On a robot's forearm, a swinging hose needs a firm seat ahead of the junction box. The part that gives it rests on a 19 mm thick, 152 mm wide support, through which two M8 screws, 124 mm apart across the arm, reach threads 35 mm lower and 17 mm deep; from the midpoint between these screws, the hose clamp's M8 stud stands 13 mm ahead, 94 mm to the left and 50 mm above the support, and a small marker plate is held at the same height by two M4 screws, 8 mm behind and 47 and 79 mm to the right. Allow 200 N of hose pull in any direction, up to 55 mm from the stud's foot, coolant mist, and 600 pieces a year.

Both fittings want a flat top 50 mm above the support, so a 50 mm square bar gives the height and both faces as bought. Sawn to 210 mm, it reaches 11 mm beyond the clamp's stud. The only other cutting is drilling and tapping from above.

The load is small: the hose pulls at most about 90 mm from the nearer screw, so 200 N bends the bar with 18 Nm, about 1 MPa. Aluminium 6061 therefore serves and saves weight on the forearm.

The two M8 holes are counterbored 15 × 10 mm, so the heads lie under the surface and the marker plate can cover one of them. M8 × 90 screws pass 40 mm of beam and 35 mm of support, and keep 15 mm of thread. Anodising protects the bar against coolant.

CAD program (OpenSCAD, mm):

```openscad
// Cross beam.

$fn = 96;
eps = 0.01;

PITCH = [[3, 0.5], [4, 0.7], [5, 0.8], [6, 1], [8, 1.25], [10, 1.5], [12, 1.75], [16, 2]];  // ISO 261
TAP_DRILL = [[3, 2.5], [4, 3.3], [5, 4.2], [6, 5], [8, 6.8], [10, 8.5], [12, 10.2], [16, 14]];
CLEAR = [[3, 3.4], [4, 4.5], [5, 5.5], [6, 6.6], [8, 9], [10, 11], [12, 13.5], [16, 17.5], [20, 22]];  // ISO 273
DRILL_POINT = 140;
SADDLE_Y = 62;
RAIL_H = 50;
BEAM_L = 210;
BEAM_W = 50;
BEAM_PLATE_AT = [-8, -63];
HOSE_GUIDE = [13, 94];

// Blind hole down from z = 0, tapped M d over the length thread.
module tapped_hole(d, thread) {
    r = d / 2;
    drill_r = lookup(d, TAP_DRILL) / 2;
    deep = thread + 3 * lookup(d, PITCH);
    tip = drill_r / tan(DRILL_POINT / 2);
    rotate_extrude()
        polygon([
            [0, 2], [0, -deep - tip], [drill_r, -deep],
            [drill_r, -thread], [r, -thread], [r, 2]
        ]);
}

// Through hole with a counterbore; z = 0 is the seat of the screw head.
module screw_hole(d, depth, sink_d, sink_h) {
    translate([0, 0, -depth - eps])
        cylinder(d = d, h = depth + 2 * eps);
    cylinder(d = sink_d, h = sink_h + eps);
}

difference() {
    translate([-BEAM_W / 2, -BEAM_L / 2, 0])
        cube([BEAM_W, BEAM_L, RAIL_H]);

    // screws
    for (y = [-SADDLE_Y, SADDLE_Y])
        translate([0, y, RAIL_H - 10])
            screw_hole(lookup(8, CLEAR), RAIL_H - 10, 15, 10);

    // holder
    translate([HOSE_GUIDE[0], HOSE_GUIDE[1], RAIL_H])
        tapped_hole(8, thread = 14);

    // plate
    for (y = [-16, 16])
        translate([BEAM_PLATE_AT[0], BEAM_PLATE_AT[1] + y, RAIL_H])
            tapped_hole(4, thread = 10);
}
```
